A bag for a trackside sign is hung and carried by straps that run through D-rings on its back. This part fixes one ring to the cloth. The ring is 3 mm wire with a straight bar 40 mm long inside, and it lies flat against the bag. The strap pulls with up to 180 N, along the bag and square to the bar. On the side away from the pull, 120 mm of cloth is free beyond the bar. The back of another leaf may lie 11 mm away, with the strap and its buckle in between, so height matters. Rain and dirt are normal. There are four to a bag, 4,000 a year.

I fold a length of webbing round the ring's bar and sew both layers to the bag. Stock 38 mm webbing fills the 40 mm bar with 1 mm to spare on each side, so the ring cannot skew much.

The webbing is 1.5 mm thick. Even on a single layer 180 N is only 180/(38 x 1.5) = 3.2 MPa, so the stitches and the bag's cloth are what need care. The anchor is therefore 70 mm long, and the two layers lie together for about 59 mm, which leaves room for a long box stitch. That seam is still to be pulled to 180 N.

The upper layer closes down behind the bar at 15 degrees and then lies flat, which keeps the sewn part about 3 mm high. Each anchor takes about 147 mm of webbing, with sealed ends.

CAD program (FreeCAD, mm):

```python
"""Strap anchor."""

from math import cos, radians, sin
import FreeCAD as App
import Part
from FreeCAD import Vector

WEB_T, ANCHOR_W, ANCHOR_L = 1.5, 38, 70  # webbing
EYE_ANGLE, EYE_PLAY = 15, 0.2  # webbing closes behind a bar
RING_WIRE = 3
EYE_R, EYE_SLANT = (RING_WIRE + WEB_T) / 2, radians(EYE_ANGLE)  # webbing round a bar, and back on to itself
EYE_SIDE = (2 * EYE_R * cos(EYE_SLANT) - WEB_T - EYE_PLAY) / sin(EYE_SLANT)
EYE_L = EYE_SIDE * cos(EYE_SLANT) + 2 * EYE_R * sin(EYE_SLANT)

inner, outer = EYE_R - WEB_T / 2, EYE_R + WEB_T / 2  # faces of the webbing in a bend
across, up = sin(EYE_SLANT), cos(EYE_SLANT)
leg_z = WEB_T + EYE_PLAY  # underside of the leg folded back
knee_z = leg_z + outer  # centre of the bend behind the bar


def pt(x, z):
    return Vector(x, -ANCHOR_W / 2, z)


def knee(r, angle):
    """Point on the bend behind the bar, at an angle from straight down."""
    return pt(-EYE_L + r * sin(angle), knee_z - r * cos(angle))


# outside of the eye, and back along the top
p0 = pt(-ANCHOR_L, 0)
p1 = pt(0, 0)
p2 = pt(-outer * across, outer + outer * up)
p3 = knee(inner, EYE_SLANT)
p4 = knee(inner, 0)
p5 = pt(-ANCHOR_L, leg_z + WEB_T)
p6 = pt(-ANCHOR_L, leg_z)
# underside of the leg, and round the inside of the eye
p7 = knee(outer, 0)
p8 = knee(outer, EYE_SLANT)
p9 = pt(-inner * across, outer + inner * up)
p10 = pt(0, WEB_T)
p11 = pt(-ANCHOR_L, WEB_T)

edges = [
    Part.LineSegment(p0, p1),
    Part.Arc(p1, pt(outer, outer), p2),
    Part.LineSegment(p2, p3),
    Part.Arc(p3, knee(inner, EYE_SLANT / 2), p4),
    Part.LineSegment(p4, p5),
    Part.LineSegment(p5, p6),
    Part.LineSegment(p6, p7),
    Part.Arc(p7, knee(outer, EYE_SLANT / 2), p8),
    Part.LineSegment(p8, p9),
    Part.Arc(p9, pt(inner, outer), p10),
    Part.LineSegment(p10, p11),
    Part.LineSegment(p11, p0),
]
profile = Part.Wire([e.toShape() for e in edges])

result = Part.Face(profile).extrude(Vector(0, ANCHOR_W, 0))
Part.show(result)
```
